Background: in a palletizing robot the forearm carries the wrist, and every kilogram of it loads two drives. Datum: the elbow's axis and the wrist's middle plane; angles count from the line to the wrist, counterclockwise seen from the reducer's side.

- At +85 mm, the elbow reducer: 440 mm body, 20 M16 screws on a 486 mm circle.
- At −45 mm, a bearing ring: 440 mm spigot, 20 M12 screws on a 500 mm circle.
- Wrist axis 1300 mm away, between ears 276 mm apart, on two greased taper roller bearings 100 x 140 x 25.
- Stop pins of 50 mm, 352 mm from the elbow at 147° and 353°, their seats at +150 mm.
- Two lugs for slope buffers, 328 mm from the elbow at 93° and 261°.
- Four hose clamps with M8 studs, two on each side of the beam.
- The ring is the elbow's oil room, with two M16x1.5 oil plugs. A 12 mm dowel clocks the reducer, and another the bearing ring.
- Drive peak 33 kNm; 130 kN on a stop pin in a crash.
- 0 to 55 °C, hosed down. 200 a year.

Weight decides the material: aluminium A356, heat-treated to T6. The stress allows it. With 33 kNm at the elbow, 17.8 are left 600 mm out. There the box is about 254 x 246 mm with 20 mm walls, which gives about 14 MPa.

The hollow is lower at the beam's root. The milled faces of the reducer and the bearing ring reach 290 mm from the elbow, and there a hollow that followed the beam's outside would leave only about 5 and 2 mm under them, which a slight shift of the core would open. So the core stays between −25 and +65 mm as far as 310 mm from the elbow, which leaves 20 mm at both faces.

The shape is a ring that tapers into a box beam. The ring holds the reducer on one face and the bearing ring on the other. The beam narrows toward the wrist as the bending moment falls.

It is sand-cast round three cores, and an opening in the beam's side supports one of them. Bosses for the stop pins are cast on, the inner one tied to the far wall by a rib.

At the wrist the faces are 266 mm apart, 5 mm clear of each ear. Each bearing's seat has room for an outer and an inner seal, and a threaded hole for a grease nipple. The reducer, ring and wrist seats are milled.

The model, in FreeCAD:

```python
"""Forearm."""

import math

import FreeCAD as App
import Part
from FreeCAD import Vector

ARM = 1300
JOINT_BODY = 220
CASE_SCREWS = (20, 16, 243)
FINE = 1.5
STOCK = 3
ELBOW_FACE = 85
RING_FACE = -45
RING_SCREWS = (20, 12, 250)
FORE_HALF = 133
EAR_R = 88
WRIST_BEARING = (100, 140, 25)
WRIST_SHOULDER = 93
WRIST_SEAT = WRIST_BEARING[1] - 0.09
INNER_SEAL = (100, 120, 10)
CAGE_ROOM = (132, 5)  # the relief behind each wrist bearing's cup
SEAL_TOP = WRIST_SHOULDER - CAGE_ROOM[1]
STOP_R = 352
STOP_FACE = 150
STOP_D = 50
STOP_DEEP = 70
ELBOW_STOPS = (147, 353)
SLOPE_R = 328
SLOPE_LUGS = ((93, 1), (261, -1))
LUG_HALF = 29
LUG_DRAFT = 1.5
MAIN_DOWEL = (12, 30)
PITCH = {3: 0.5, 4: 0.7, 5: 0.8, 6: 1, 8: 1.25, 10: 1.5, 12: 1.75, 16: 2, 20: 2.5, 24: 3}


def pos(x, y, z=0):
    return App.Placement(Vector(x, y, z), App.Rotation())


def tilt(angle):
    """A turn about X."""
    return App.Placement(Vector(0, 0, 0), App.Rotation(Vector(1, 0, 0), angle))


def turn(angle):
    """A turn about Z."""
    return App.Placement(Vector(0, 0, 0), App.Rotation(Vector(0, 0, 1), angle))


FLIP, UP = tilt(180), tilt(-90)


def placed(shape, at):
    return shape.transformed(at.toMatrix())


def polar(r, angle):
    return r * math.cos(math.radians(angle)), r * math.sin(math.radians(angle))


def right(x, y, z):
    return pos(x, y, z)


def left(x, y, z):
    return pos(x, y, z) * FLIP


def lift(z):
    return pos(0, 0, z)


def circle_of(at, count, r, start=0.5):
    return [at * pos(*polar(r, 360 * (k + start) / count)) for k in range(count)]


def outline(*corners):
    """A face through corners (x, y) or (x, y, corner radius)."""
    runs = []
    for a, b, c in zip(corners[-1:] + corners[:-1], corners, corners[1:] + corners[:1]):
        corner = Vector(b[0], b[1], 0)
        if len(b) == 2:
            runs.append([corner])
            continue
        r = b[2]
        p = (Vector(a[0], a[1], 0) - corner).normalize()
        q = (Vector(c[0], c[1], 0) - corner).normalize()
        half = p.getAngle(q) / 2
        middle = corner + (p + q).normalize() * (r / math.sin(half) - r)
        runs.append([corner + p * (r / math.tan(half)), middle, corner + q * (r / math.tan(half))])
    edges = []
    for run, following in zip(runs, runs[1:] + runs[:1]):
        if len(run) == 3:
            edges.append(Part.Arc(*run).toShape())
        edges.append(Part.makeLine(run[-1], following[0]))
    return Part.Face(Part.Wire(edges))


def oblong(wide, high, r, x=0, y=0):
    return [(x + i * wide / 2, y + j * high / 2, r) for i, j in ((-1, -1), (1, -1), (1, 1), (-1, 1))]


def turned(*corners, at=App.Placement()):
    """Revolves the corners (r, z) about the Z of a place."""
    profile = outline(*corners).rotated(Vector(0, 0, 0), Vector(1, 0, 0), 90)
    return placed(profile.revolve(Vector(0, 0, 0), Vector(0, 0, 1), 360), at)


def rod(d, z0, z1, at=App.Placement()):
    return placed(Part.makeCylinder(d / 2, z1 - z0), at * lift(z0))


def bosses(places, d, high):
    """Cast bosses with their draft and stock, under faces that are milled at the places."""
    boss = Part.makeCone(d / 2 + min(high / 3, 10), d / 2, high + STOCK)
    return [placed(boss, place * lift(-high) * turn(40)) for place in places]


def stop_bosses(places, high):
    return [turned((0, -high), (47, -high), (42, STOCK), (0, STOCK), at=at * turn(40)) for at in places]


def stop_cores(places, deep=STOP_DEEP + 4):
    return [turned((0, -deep), (STOP_D / 2 - 2 * STOCK, -deep), (STOP_D / 2 - STOCK, STOCK + 1), (0, STOCK + 1), at=at * turn(40))
            for at in places]


def lug(wide, high, r, x, end):
    """A lug from the parting to the height end, drafted from the parting."""
    inset = abs(end - FORE_PARTING) * math.tan(math.radians(LUG_DRAFT))
    wide_end = outline(*oblong(wide, high, r, x)).OuterWire.translated(Vector(0, 0, FORE_PARTING))
    slim_end = outline(*oblong(wide - 2 * inset, high - 2 * inset, r - inset, x)).OuterWire.translated(Vector(0, 0, end))
    return Part.makeLoft([wide_end, slim_end], True, True)


def cored(d, z0, z1, parting, at):
    """A round core that is drafted from the parting."""
    return turned((0, z0), *((d / 2 - abs(z - parting) / 50, z) for z in sorted({z0, min(max(parting, z0), z1), z1})), (0, z1), at=at * turn(40))


def seat(at, d, high, fits=False):
    """The cutter of a milled seat, with a lead-in where a part fits."""
    r, lead = d / 2, 1 if high > 10 else 0.5
    rim = [(r, high - lead), (r + lead, high)] if fits else [(r, high)]
    return turned((0, 0), (r, 0), *rim, (0, high), at=at)


def stop_seats(places):
    return [cutter for at in places for cutter in (seat(at, 90, STOCK), seat(at * lift(-STOP_DEEP), STOP_D, STOP_DEEP, True))]


def holes(places, d, deep, pitch=0):
    """The cutters of holes, tapped where they have a pitch."""
    r = d / 2
    tip = [(r, -deep), (0, -deep)]
    if pitch:
        core, drilled = r - pitch / 2, deep + 3 * pitch
        tip = [(r, -deep), (core, -deep), (core, -drilled), (0, -drilled - 0.6 * core)]
    cutter = turned((0, 0), (r, 0), *tip)
    return [placed(cutter, place) for place in places]


def tapped(at, screws, deep):
    count, size, r = screws
    return holes(circle_of(at, count, r), size, deep, PITCH[size])


def dowel_holes(places, dowel):
    return holes(places, dowel[0], dowel[1] / 2 + 2)


def ports(places, deep, d=12):
    """The fine thread of an oil plug, and the passage behind it."""
    return holes(places, 16, 16, FINE), holes(places, d, deep)


def spline(points, start, end):
    """A smooth cubic through points at the parameters 0, 1, 2 and so on, with the given end tangents."""
    n = len(points) - 1
    slopes, shares = [start], [0]
    for i in range(1, n):
        share = 1 / (4 - shares[-1])
        slopes.append(((points[i + 1] - points[i - 1]) * 3 - slopes[-1]) * share)
        shares.append(share)
    slopes.append(end)
    for i in range(n - 1, 0, -1):
        slopes[i] = slopes[i] - slopes[i + 1] * shares[i]
    poles = [points[0], points[0] + slopes[0] * (1 / 3)]
    for i in range(1, n):
        poles.append((points[i] + slopes[i] * (1 / 3)) * 2 - (points[i + 1] - slopes[i + 1] * (1 / 3)))
    poles += [points[n] - slopes[n] * (1 / 3), points[n]]
    curve = Part.BSplineCurve()
    curve.buildFromPolesMultsKnots(poles, [4] + [1] * (n - 1) + [4], [float(k) for k in range(n + 1)], False, 3)
    return curve.toShape()


def section(x, y0, y1, z0, z1, above, below, mid):
    """A cast outline across X, widest at the parting mid and drafted from it; above and below say how full it is (2 an ellipse, 6 nearly square)."""
    y, half, edges = (y0 + y1) / 2, (y1 - y0) / 2, []
    for high, power in ((z1 - mid, above), (z0 - mid, below)):
        lean = min(0.035 * abs(high), 0.6 * half)
        turns = [k * math.pi / 400 for k in range(401)]
        rise = [math.sin(t) ** (2 / power) if 0 < k < 400 else 0 for k, t in enumerate(turns)]
        fine = [Vector(x, y + (half - lean * r) * math.copysign(abs(math.cos(t)) ** (2 / power), math.cos(t)), mid + high * r) for t, r in zip(turns, rise)]
        run = [0]
        for a, b in zip(fine, fine[1:]):
            run.append(run[-1] + (b - a).Length)
        points = [fine[0]]
        for k in range(1, 12):
            s = run[-1] * k / 12
            i = sum(1 for length in run if length <= s) - 1
            points.append(fine[i] + (fine[i + 1] - fine[i]) * ((s - run[i]) / (run[i + 1] - run[i])))
        points.append(fine[-1])
        ways = [Vector(0, -lean, way * high).normalize() * (run[-1] / 12) for way in (1, -1)]
        edges.append(spline(points, *ways))
    return Part.Wire(edges)


def barrel(row, depth):
    """Rows that close an end as a barrel about Z."""
    x, y0, y1, z0, z1, above, below, mid = row
    y, rows = (y0 + y1) / 2, []
    for f in (0.12, 0.2, 0.3, 0.4, 0.5, 0.6, 0.7, 0.8, 0.87, 0.93, 0.97, 0.99, 1):
        fz = 1 - (1 - f) ** 4 * 0.5
        rows.append((x + depth * (1 - math.sqrt(1 - f * f)), y + (y0 - y) * f, y + (y1 - y) * f, mid + (z0 - mid) * fz, mid + (z1 - mid) * fz, above, below, mid))
    return rows


def even(rows, count):
    """Rows at even steps, on curves through the given ones that never overshoot."""
    steps = [math.hypot(b[0] - a[0], max(abs(v - u) for u, v in zip(a[1:5], b[1:5]))) for a, b in zip(rows, rows[1:])]
    rates = [[(v - u) / h for u, v in zip(a, b)] for a, b, h in zip(rows, rows[1:], steps)]
    slopes = [rates[0], *([2 * p * q / (p + q) if p * q > 0 else 0 for p, q in zip(a, b)] for a, b in zip(rates, rates[1:])), rates[-1]]
    out = []
    for i in range(count):
        s, k = i * sum(steps) / (count - 1), 0
        while k < len(steps) - 1 and s > steps[k]:
            s, k = s - steps[k], k + 1
        t, h = s / steps[k], steps[k]
        out.append([(1 + 2 * t) * (1 - t) ** 2 * a + t * (1 - t) ** 2 * h * p + t * t * (3 - 2 * t) * b + t * t * (t - 1) * h * q
                    for a, b, p, q in zip(rows[k], rows[k + 1], slopes[k], slopes[k + 1])])
    return out


def body(rows, wall=0, end=0):
    """A smooth solid along X through rows (x, y0, y1, z0, z1, above, below, mid); with a wall, the room inside it; end closes it as a barrel of that radius."""
    rows = [(x, y0 + wall, y1 - wall, z0 + wall, z1 - wall, *rest) for x, y0, y1, z0, z1, *rest in rows]
    if end:
        rows = rows[:-1] + barrel(rows[-1], -end)[::-1]
    return Part.makeLoft([section(*row) for row in even(rows, 40 if end else 32)], True, False, False, 8)


FORE_PARTING, FORE_WALL = 20, 20
FOREARM = [(x, y0, y1, z0, z1, 5.5, 4 if 400 < x < 700 else 5.5, FORE_PARTING) for x, y0, y1, z0, z1 in (
    (60, -266, 268, -34, 74), (200, -212, 262, -40, 80), (300, -170, 244, -66, 102), (420, -130, 206, -102, 121), (600, -92, 162, -121, 125),
    (850, -70, 126, -124, 124), (1100, -70, 94, -124, 124), (ARM + 10, -78, 78, -124, 124))]
ELBOW_AT, RING_AT = right(0, 0, ELBOW_FACE), left(0, 0, RING_FACE)
FORE_STOPS = [right(*polar(STOP_R, angle), STOP_FACE) for angle in ELBOW_STOPS]
FORE_CLAMPS = [left(430, 55, -116), left(1000, 25, -134), right(600, 20, 134), right(980, 15, 134)]
FORE_PLUGS = [turn(angle) * pos(0, 294, FORE_PARTING) * UP for angle in (30, 120)]
SLOPE_BUFFERS = [turn(angle) * pos(SLOPE_R, side * LUG_HALF, FORE_PARTING) * tilt(-side * (90 + LUG_DRAFT)) * pos(0, side * 60) for angle, side in SLOPE_LUGS]
NIPPLES = [pos(ARM, 0, z) * turn(170) * pos(0, EAR_R - 1) * UP for z in (-117, 117)]
CASE_DOWEL = pos(-CASE_SCREWS[2], 0)
RING_DOWEL = pos(RING_SCREWS[2], 0)
FORE_SEATS = [seat(ELBOW_AT, 580, 20), seat(ELBOW_AT * lift(-36), 2 * JOINT_BODY, 36, True), seat(RING_AT, 580, 22), seat(RING_AT * lift(-4), 2 * JOINT_BODY, 4, True),
              *[cutter for side in (right(ARM, 0, 0), left(ARM, 0, 0)) for cutter in (seat(side * lift(FORE_HALF), 190, STOCK), seat(side * lift(WRIST_SHOULDER), WRIST_SEAT, FORE_HALF - WRIST_SHOULDER, True),
                                                                                  seat(side * lift(SEAL_TOP), *CAGE_ROOM), seat(side * lift(SEAL_TOP - INNER_SEAL[2]), *INNER_SEAL[1:], True))],
              *stop_seats(FORE_STOPS), *[seat(at, 40, STOCK) for at in FORE_CLAMPS]]
FORE_HOLES = [tapped(ELBOW_AT, CASE_SCREWS, 34), tapped(RING_AT, RING_SCREWS, 28), holes(FORE_CLAMPS, 8, 16, PITCH[8]), holes(SLOPE_BUFFERS, 10, 18, PITCH[10]), *ports(FORE_PLUGS, 54),
              holes(NIPPLES, 6, 8, PITCH[6]), holes(NIPPLES, 3, 19), dowel_holes([ELBOW_AT * CASE_DOWEL, RING_AT * RING_DOWEL], MAIN_DOWEL)]


def forearm_skin():
    skin = body(FOREARM)
    lumps = [
        turned((0, RING_FACE - STOCK), (283, RING_FACE - STOCK, 6), (286, FORE_PARTING), (283, ELBOW_FACE + STOCK, 6), (0, ELBOW_FACE + STOCK), at=turn(180)),
        turned((0, -FORE_HALF - STOCK), (EAR_R - 2, -FORE_HALF - STOCK, 4), (EAR_R + 2, FORE_PARTING), (EAR_R - 2, FORE_HALF + STOCK, 4), (0, FORE_HALF + STOCK), at=pos(ARM, 0)),
        placed(body([(270, -64, 64, -10, 82, 5, 4, FORE_PARTING), (318, -53, 53, -4, 120, 6, 4, FORE_PARTING), (STOP_R + 52, -51, 51, 0, 128, 8, 4, FORE_PARTING)], end=50), turn(ELBOW_STOPS[0])),
    ]
    for angle, _ in SLOPE_LUGS:
        for size, z in (((70, 2 * LUG_HALF, 8, SLOPE_R), -68), ((46, 2 * LUG_HALF - 2, 8, 285), -40)):
            for end in (z, 50):
                lumps.append(placed(lug(*size, end), turn(angle)))
    lumps += stop_bosses(FORE_STOPS, 84)
    for lump in lumps:
        skin = skin.fuse(lump)
    for core in stop_cores(FORE_STOPS):
        skin = skin.cut(core)
    for boss in bosses(FORE_CLAMPS + [at * lift(-STOCK) for at in FORE_PLUGS], 30, 20):
        skin = skin.fuse(boss)
    return skin.removeSplitter()


def forearm_room():
    room = body([(130, -236, 262, -30, 70, 5, 5, FORE_PARTING), *FOREARM[1:7], (ARM - 20, -66, 66, -96, 96, 5, 5, FORE_PARTING)], FORE_WALL)
    walls = [rod(548, -100, 100)]
    # at the beam's root, a full wall under both milled faces and round their rims
    for z, way in ((ELBOW_FACE - FORE_WALL, 1), (RING_FACE + FORE_WALL, -1)):
        walls.append(turned((0, z), (310, z), (313, z + 60 * way), (0, z + 60 * way), at=turn(180)))
    # the stop's boss and the rib that ties it to the far wall; the seats of the inner seals
    walls += stop_bosses(FORE_STOPS[1:], 88)
    walls.append(placed(outline(*oblong(FORE_WALL, 240, 8, 0, -50)).extrude(Vector(0, 0, -260)), FORE_STOPS[1]))
    walls += [rod(156, 67, 130, at) for at in (right(ARM, 0, 0), left(ARM, 0, 0))]
    for wall in walls:
        room = room.cut(wall)
    cores = [
        turned((0, -170), (63, -170), (65, -96), (52, -96), (52, 96), (65, 96), (63, 170), (0, 170), at=pos(ARM, 0)),
        cored(80, 70, 160, FORE_PARTING, pos(470, 90)),  # core print
        cored(44, -40, 58, FORE_PARTING, pos(*polar(314, ELBOW_STOPS[0]))),
        turned((0, -90), (215.5, -90), (217, -35), (196, -35), (196, -24), (229, -24, 6), (229, -6), (246, 4, 8), (246, 32, 8), (226, ELBOW_FACE - 42), (217, ELBOW_FACE - 30), (215.5, 130), (0, 130), at=turn(180)),
    ]
    for core in cores:
        room = room.fuse(core)
    return room.removeSplitter()


arm = forearm_skin().cut(forearm_room())
for cutter in FORE_SEATS:
    arm = arm.cut(cutter)
for cutters in FORE_HOLES:
    arm = arm.cut(cutters)

result = arm.removeSplitter()
Part.show(result)
```
